One of two legs that hold a junction box above a valve plate on a robot's forearm; this one also carries a hose clamp. An M4 thread in the plate holds its foot. The leg rises 28 mm outboard of that screw and leans 17° back over the plate. Distances up the slope count from there, 2 mm above the plate. The box, 72 mm high, lies against the inner side from 68 up, with an M3 thread at 80. The clamp sits outside at 17, on an M5 screw with its nut inside, and holds the hose's middle 17 mm off the leg's outer face. The hose pulls with up to 30 N, and the box's share in fast moves is 10 N at 104. Splashes and cleaner reach it; 1,000 a year.

A strip with one bend does the job: a short foot on the plate and a leaning leg, 136 mm long, which backs the box almost to its top. It is laser cut from stainless steel 304 and bent on the brake, and needs no paint where clamp and box rub.

The strip is 18 mm wide and 4 mm thick. Seen from the foot's screw, the hose's middle is 47 mm away and the box's load 100 mm. In their worst directions the loads add up to 30 × 47 + 10 × 100 = 2,410 N mm there. The section at the foot's screw hole has 13.5 × 4² / 6 = 36 mm³. That gives 67 MPa, under a third of the steel's yield point of about 210 MPa, so the size leaves ample margin for shaking.

All three holes are plain: Ø4.5 in the foot, Ø5.5 for the clamp and Ø3.4 for the box. The threads are in the plate, the nut and the box, so the strap needs no tapping. The bend's inside radius is 4 mm, one thickness.

The part in build123d (millimetres):

```python
"""Rear strap.

The origin lies on the forearm's roll axis: x runs along the forearm, -y outboard and z up from the plate, whose top is at z = 62.
Distances up the slope count from x = 134, y = -55, z = 64.
"""

import math
from collections import namedtuple
from build123d import *

Y = Vector(0, 1, 0)
Z = Vector(0, 0, 1)
LEAD_IN = 0.5
REAM_STOCK = (0.2, 0.8)  # a reamed hole is drilled so much smaller and deeper
TURRET_POSTS = (Vector(-50, -85, -90), Vector(-50, -74, -107))
TURRET_CLAMPS, TURRET_CLAMP_Y, TURRET_BRACKET_T, TURRET_CRANK = ((-21, -96), (-79, -98)), -128, 3, 6
VALVE_SEAT = 57
PITCH = {2: 0.4, 3: 0.5, 4: 0.7, 5: 0.8, 6: 1, 8: 1.25}
WIDE_X = 76
WIDE_OPEN = 45
BLOCK_T = 13
JAW_W, JAW_T, JAW_OUT, JAW_Z = 72, 3, 90, (92, 115, 141)


def block(xs, ys, zs):
    """A box between two values on each axis."""
    low, high = (Vector(*(pick(v) for v in (xs, ys, zs))) for pick in (min, max))
    return Solid.make_box(*(high - low), Plane(low))


def lozenge(xs, ys, zs, way, r):
    """A box whose edges along way are rounded."""
    box = block(xs, ys, zs)
    return box.fillet(r, box.edges().filter_by(Axis((0, 0, 0), way))) if r else box


def on_side(points, y):
    return [Vector(x, y, z) for x, z in points]


Cut = namedtuple("Cut", "kind d depth spots way above island fine", defaults=(0, 0, 0))
Slab = namedtuple("Slab", "xs ys zs way r root", defaults=(0, 0))


def pitch_of(cut):
    return cut.fine or PITCH[cut.d]


def cutters(cut):
    """The metal that a feature takes away."""
    if isinstance(cut, Slab):
        box = lozenge(*cut[:5])
        return [box.fillet(cut.root, box.faces().sort_by(Axis((0, 0, 0), cut.way))[0].edges()) if cut.root else box]
    r, top = cut.d / 2, cut.above
    profile = [(cut.island / 2, top), (r, top), (r, -cut.depth), (cut.island / 2, -cut.depth)]
    if cut.kind == "seat":
        profile[1:2] = [(r + LEAD_IN, top)] * (top > 0) + [(r + LEAD_IN, 0), (r, -LEAD_IN)]
    if cut.kind in ("tap", "ream"):
        under, deeper = (pitch_of(cut), 2 * pitch_of(cut)) if cut.kind == "tap" else REAM_STOCK
        core, bottom = r - under / 2, -cut.depth - deeper
        profile[3:] = [(core, -cut.depth), (core, bottom), (0, bottom)]
    tool = Solid.revolve(Face(Wire.make_polygon([(a, 0, b) for a, b in profile])), 360, Axis.Z)
    return [tool.moved(Plane(Vector(spot), z_dir=cut.way).location * Rot(0, 0, 37)) for spot in cut.spots]


def machine(features, frame=Location()):
    """Takes a table of features, given in a frame, out of the part that is being built: faces and bores first, then the holes."""
    holes = [c for c in features.values() if isinstance(c, Cut) and c.kind in ("drill", "tap", "ream")]
    for cut in features.values():
        if cut not in holes:
            add([tool.moved(frame) for tool in cutters(cut)], mode=Mode.SUBTRACT, clean=False)
    if holes:
        add([tool.moved(frame) for cut in holes for tool in cutters(cut)], mode=Mode.SUBTRACT)


VALVE_PLATE_T = 5
VALVE_DECK = VALVE_SEAT + VALVE_PLATE_T
STRAPS, STRAP_W = {"Rear strap": 134, "Front strap": 189}, 18
STAND_SCREWS = [(x, -27) for x in STRAPS.values()]
DECK_SLOPE = 50
DECK_CLAMP = 28
DECK_BRACKET_T = 3
DECK_LEG = Pos(0, 0, DECK_BRACKET_T / 2) * Rot(0, -DECK_SLOPE, 0)
DECK_SCREWS = [Vector(x, 0, DECK_BRACKET_T) for x in (-10, -19)]


def rounded_path(corners, closed=True):
    """Each corner of a path as (start, middle, end) of its arc, in complex numbers."""
    points, arcs = [complex(x, y) for x, y, _ in corners], []
    for k, (here, (*_, r)) in enumerate(zip(points, corners)):
        if closed or 0 < k < len(points) - 1:
            back, on = ((p - here) / abs(p - here) for p in (points[k - 1], points[(k + 1) % len(points)]))
            half = math.acos((back * on.conjugate()).real) / 2
            arcs.append((here + back * r / math.tan(half), here + (back + on) / abs(back + on) * r * (1 / math.sin(half) - 1), here + on * r / math.tan(half)))
    return arcs


def rounded_face(corners, path=rounded_path, mode=Mode.ADD):
    """Draws an outline of arcs and the lines between them, in the sketch that is being built."""
    arcs = [[(p.real, p.imag) for p in arc] for arc in path(corners)]
    edges = [Edge.make_three_point_arc(*arc) for arc in arcs if arc[0] != arc[2]]
    edges += [Edge.make_line(a[2], b[0]) for a, b in zip(arcs, arcs[1:] + arcs[:1]) if math.dist(a[2], b[0]) > 1e-6]
    make_face(edges, mode=mode)


Strip = namedtuple("Strip", "t plane path span cuts")
BLOCK_OUT = WIDE_OPEN + BLOCK_T
JAW_SCREWS = [(WIDE_X + u, BLOCK_OUT + JAW_T, 101) for u in (-12, 12)]
PAD_HOLES = ((-12, -9), (12, -9))
PAD_SCREWS = [(WIDE_X + u, JAW_OUT, JAW_Z[2] + v) for u, v in PAD_HOLES]
STAND_T, STAND_Y, STAND_LEAN, STAND_H = 4, -55, 17, 136
UPRIGHT = Pos(0, STAND_Y, VALVE_DECK + STAND_T / 2) * Rot(-STAND_LEAN, 0, 0)  # the middle plane of the straps' leaning legs
UPRIGHT_OUT = Vector(0, -math.cos(math.radians(STAND_LEAN)), math.sin(math.radians(STAND_LEAN)))
BOX_AT = (sum(STRAPS.values()) / 2, STAND_T / 2, 104)
BOX_SCREWS = tuple((x - BOX_AT[0], z) for x, z in zip(STRAPS.values(), (-24, 16)))  # (x, z) from BOX_AT, the middle of the box's back
STAND_CLAMP = (STRAPS["Rear strap"], -STAND_T / 2, 17)


def on_upright(x, z, y=-STAND_T / 2):
    return (UPRIGHT * Pos(x, y, z)).position


def strap(name, box_screw, **holes):
    """One of the two legs that carry the junction box."""
    x = STRAPS[name]
    return Strip(STAND_T, Plane.YZ, ((-21, VALVE_DECK + STAND_T / 2), *(tuple(on_upright(0, h, 0))[1:] for h in (0, STAND_H))), (x - STRAP_W / 2, x + STRAP_W / 2),
                 {"foot hole": Cut("drill", 4.5, STAND_T + 1, [(x, STAND_SCREWS[0][1], VALVE_DECK + STAND_T)], Z),
                  "box hole": Cut("drill", 3.4, STAND_T + 1, [on_upright(x, BOX_AT[2] + box_screw[1])], UPRIGHT_OUT), **holes})


CRANKS = ((-40, 0), (-22, 0), (-8, TURRET_CRANK), (8, TURRET_CRANK), (22, 0), (40, 0))  # the turret's bracket: along it from its posts, and in from its ears
STRIPS = {
    "Rear strap": strap("Rear strap", BOX_SCREWS[0], clamp=Cut("drill", 5.5, STAND_T + 1, [on_upright(*STAND_CLAMP[::2])], UPRIGHT_OUT)),
    "Front strap": strap("Front strap", BOX_SCREWS[1]),
    "Deck bracket": Strip(DECK_BRACKET_T, Plane.XZ, ((-25, DECK_BRACKET_T / 2), *(((DECK_LEG * Pos(s, 0, 0)).position.X, (DECK_LEG * Pos(s, 0, 0)).position.Z) for s in (0, DECK_CLAMP + 7))), (-8, 8),
                          {"screw holes": Cut("drill", 4.5, DECK_BRACKET_T + 1, DECK_SCREWS, Z),
                           "clamp screw": Cut("tap", 5, DECK_BRACKET_T + 2, [(DECK_LEG * Pos(DECK_CLAMP, 0, DECK_BRACKET_T / 2)).position], Plane(DECK_LEG).z_dir)}),
    "Turret bracket": Strip(TURRET_BRACKET_T, Plane.XY, [(TURRET_POSTS[0].X + x, TURRET_CLAMP_Y + TURRET_BRACKET_T / 2 + y) for x, y in CRANKS], (-114, -83),
                            {"post holes": Cut("drill", 5.5, TURRET_BRACKET_T + 1, [(p.X, TURRET_CLAMP_Y + TURRET_CRANK, p.Z) for p in TURRET_POSTS], -Y),
                             "clamp screws": Cut("tap", 5, TURRET_BRACKET_T + 2, on_side(TURRET_CLAMPS, TURRET_CLAMP_Y), -Y)}),
    "Jaw": Strip(JAW_T, Plane.YZ, ((BLOCK_OUT + JAW_T / 2, JAW_Z[0]), (BLOCK_OUT + JAW_T / 2, JAW_Z[1]), (JAW_OUT - JAW_T / 2, JAW_Z[1]), (JAW_OUT - JAW_T / 2, JAW_Z[2])),
                 (WIDE_X - JAW_W / 2, WIDE_X + JAW_W / 2), {"screw holes": Cut("drill", 5.5, JAW_T + 1, JAW_SCREWS, Y), "pad screws": Cut("tap", 3, JAW_T + 1.5, PAD_SCREWS, Y)}),
}
name = "Rear strap"

t, plane, path, span, cuts = STRIPS[name]
points = [complex(*p) for p in path]
heads = [(b - a) / abs(b - a) for a, b in zip(points, points[1:])]
corners = []
for side in (1, -1):
    edge = [(points[0] + side * 0.5j * t * heads[0], 0)]
    edge += [(p + side * 0.5j * t * (a + b) / (1 + (b / a).real), t if side * (b / a).imag > 0 else 2 * t) for p, a, b in zip(points[1:], heads, heads[1:])]
    corners += [(p.real, p.imag, r) for p, r in (*edge, (points[-1] + side * 0.5j * t * heads[-1], 0))][::side]
with BuildPart() as strip:
    with BuildSketch(plane.offset(span[0])) as profile:
        rounded_face(corners)
    extrude(profile.sketch, span[1] - span[0], dir=plane.z_dir)
    machine(cuts)

result = strip.part
```
